Visible push control of a wall lamp switch. Datum: centre of the switch's button; z from the wall.

- Opening: x = ±22.5, y = -8.7 to 23.1; surrounding plate face at z = 9.
- Pivot: two 2.6 mm pins along y at x = -17.4, z = 5, each 2.2 long, on the ends of a post from y = -3.5 to 7.5.
- Button: flat top at z = 6.4, 18 x 16.6, to be pushed in 2 mm. It springs back.
- Outward stop: a downward edge at z = 3.2 in a wall with its outer face at x = 10.4, open over 8.6 mm about y = 0.
- Frame face at z = 1 from x = ±19 to ±21, and right across above y = 12. It may take a hard push of 50 N; the button may not.
- A screw head, 8 across and up to z = 4.1, sits at x = 0, y = 18.15.
- A fixed plate, up to z = 4.2, lies behind the opening above y = 20.8.
- Carries a 0.2 mm leaf spring with 1.7 mm holes at x = -4.5, y = -0.5 and 4.5, which pulls it toward -x.
- Free edge moves at most 5 mm.
- 200,000 a year, indoors.

This is a face that people see and touch, with hooks behind it, so it is moulded in white ABS V0. It measures 43.5 x 30.4 mm, with a 1.6 mm skin.

A rib at x = 2.2 pushes the button almost centrally. It stands 19.6 mm from the pivot, so 2 mm of stroke is 5.9°, and the free edge moves 4.0 mm.

Two bearings, 1.6 mm thick, reach 0.8 mm under the pins from the right. The leaf spring keeps them hooked, and pulling the handle to the right frees it. An 8 mm claw catches the edge at z = 3.2 and sets the rest position.

At full stroke two ribs land on the frame at x = 20.7. They lie 24.3 mm apart, so a hard push on the free edge between them is carried there. One is cut away over the screw head.

Two 1.6 mm pegs take the spring and are staked over it. Slides in the mould form the claw and the bearings.

CAD program (FreeCAD, mm):

```python
"""Handle."""

import FreeCAD as App
import Part
from FreeCAD import Vector
from math import asin, cos, degrees, radians, sin, tan

DRAFT, PLAY = 0.6, 0.2  # degrees on moulded walls; running play a side
WALL, SKIN = 1.2, 1.6  # rim, ribs and the wall round the button; the handle's face
POSITION = 23.6
FRAME_T = 1
SWITCH_Y = POSITION
HANDLE_W, HANDLE_H, HANDLE_Y, HANDLE_EDGE = 43.5, 30.4, 31.1, 0.7
HANDLE_Z, HANDLE_RIM, PUSH_X = 11.5, 8.5, 2.2  # face, rim, and the rib that pushes the button
SHAFT_X = -17.4
SHAFT_Z = 5
SHAFT_D = 2.6
POST_Y = (-3.5, 7.5)
BEARING_T, BEARING_LIP, CLAW_W, CLAW_Z = 1.6, 0.8, 8, 3.2
STOP_X, STOP_Y = 20.7, (-4.7, 19.6)  # the ribs that land on the frame
LEAF_T = 0.2
PEG_X, PEG_Y, PEG_D, PEG_HEAD = -4.5, (-0.5, 4.5), 1.6, (2.6, 0.6)
BEARING_AT = (SHAFT_X - 0.07, SHAFT_Z + 0.07)  # the bearing's play lies away from its lip
BUTTON_W = 18
BUTTON_Z = 6.4
STROKE = 2
CLAW_X = BUTTON_W / 2 + WALL + 2 * PLAY
SWING = degrees(asin(STROKE / (PUSH_X - SHAFT_X)))


def frustum(w0, h0, w1, h1, height):
    """A block on z = 0, w0 by h0 at the bottom and w1 by h1 at the top."""
    body = Part.makeWedge(-w0 / 2, 0, -h0 / 2, -h1 / 2, -w1 / 2, w0 / 2, height, h0 / 2, h1 / 2, w1 / 2)
    return body.rotated(Vector(0, 0, 0), Vector(1, 0, 0), 90)


def drafted(w, h, z0, z1, r=0, draft=DRAFT, blend=0):
    """A rectangle at z0, with corners r, that narrows on its way up or down to z1, where blend rounds its edges."""
    height = abs(z1 - z0)
    inset = height * tan(radians(draft))
    if r:
        x, y = w / 2 - r, h / 2 - r
        corner = Part.makeCone(r, r - inset, height, Vector(0, 0, 0), Vector(0, 0, 1), 90)
        corners = [
            corner.rotated(Vector(0, 0, 0), Vector(0, 0, 1), angle).translated(Vector(cx, cy, 0))
            for angle, cx, cy in ((0, x, y), (90, -x, y), (180, -x, -y), (270, x, -y))
        ]
        body = frustum(w, 2 * y, w - 2 * inset, 2 * y, height)
        body = body.multiFuse([frustum(2 * x, h, 2 * x, h - 2 * inset, height)] + corners).removeSplitter()
    else:
        body = frustum(w, h, w - 2 * inset, h - 2 * inset, height)
    if blend:
        top = max(body.Faces, key=lambda face: face.CenterOfMass.z)
        body = body.makeFillet(blend, top.Edges)
    if z1 < z0:
        body = body.rotated(Vector(0, 0, 0), Vector(1, 0, 0), 180)
    return body.translated(Vector(0, 0, z0))


def prism(points, width, widest):
    """A profile in x and z, width wide about y = 0; its ends draft down from the height widest."""
    outline = Part.makePolygon([Vector(x, -width, z) for x, z in points + points[:1]])
    body = Part.Face(outline).extrude(Vector(0, 2 * width, 0))
    return body.common(drafted(200, width, widest, widest - 20))


def rod(d, y0, y1, x, z):
    """A pin along y."""
    return Part.makeCylinder(d / 2, y1 - y0, Vector(x, y1, z), Vector(0, -1, 0))


def pegs(d, z0, z1):
    """The pins along z."""
    return [Part.makeCylinder(d / 2, z0 - z1, Vector(PEG_X, y, z1)) for y in PEG_Y]


staked = True

under, middle = HANDLE_Z - SKIN, Vector(0, HANDLE_Y - SWITCH_Y, 0)
handle = (
    drafted(HANDLE_W, HANDLE_H, HANDLE_RIM, HANDLE_Z, r=0.9, draft=1, blend=HANDLE_EDGE)
    .cut(drafted(HANDLE_W - 2 * WALL, HANDLE_H - 2 * WALL, HANDLE_RIM, under, r=0.6, blend=0.4))
    .translated(middle)
    .fuse(drafted(1.1, 10, under, BUTTON_Z, blend=0.45).translated(Vector(PUSH_X, 0, 0)))  # pushes the button
)

lip = SHAFT_D / 2 - BEARING_LIP
bearing = prism(
    [(-0.5, under), (-0.45, SHAFT_Z), (lip, SHAFT_Z), (lip, SHAFT_Z - 1.7),
     (lip + 1.2, SHAFT_Z - 3), (3.6, SHAFT_Z - 3), (3.7, under)],
    BEARING_T, under,
)
for y in (POST_Y[0] - BEARING_T / 2 - PLAY, POST_Y[1] + BEARING_T / 2 + PLAY):  # bearings hook under the shafts
    handle = handle.fuse(bearing.translated(Vector(SHAFT_X, y, 0)))
    handle = handle.cut(rod(SHAFT_D + PLAY, y - 1, y + 1, *BEARING_AT))

foot = SHAFT_Z + (FRAME_T - SHAFT_Z + (STOP_X - SHAFT_X) * sin(radians(SWING))) / cos(radians(SWING))
short, long = [(STOP_X - 3, foot - 0.25)], [(-STOP_X, FRAME_T + 0.3), (SHAFT_X, FRAME_T + 0.05)]
for y, edge in zip(STOP_Y, (short, long)):  # two ribs carry a hard push to the frame
    rib = prism([(edge[0][0] - 0.1, under), *edge, (STOP_X, foot), (STOP_X + 0.1, under)], WALL, under)
    handle = handle.fuse(rib.translated(Vector(0, y, 0)))
handle = handle.cut(drafted(14, 2, FRAME_T, 6.9).translated(Vector(0, STOP_Y[1], 0)))  # clears the box screw

claw = prism(
    [(-0.7, under), (-0.7, HANDLE_RIM), (0, HANDLE_RIM), (0, CLAW_Z), (-0.7, CLAW_Z), (-0.7, CLAW_Z - 0.4),
     (0.1, CLAW_Z - 1.5), (1, CLAW_Z - 1.5), (1.1, under)],
    CLAW_W, under,
)
handle = handle.fuse(claw.translated(Vector(CLAW_X, 0, 0)))

# pegs, staked over the bearing spring
d, h = PEG_HEAD if staked else (PEG_D, PEG_HEAD[1] * (PEG_HEAD[0] / PEG_D) ** 2)
handle = handle.multiFuse(pegs(PEG_D, under, under - LEAF_T) + pegs(d, under - LEAF_T, under - LEAF_T - h))

result = handle.removeSplitter()
Part.show(result)
```
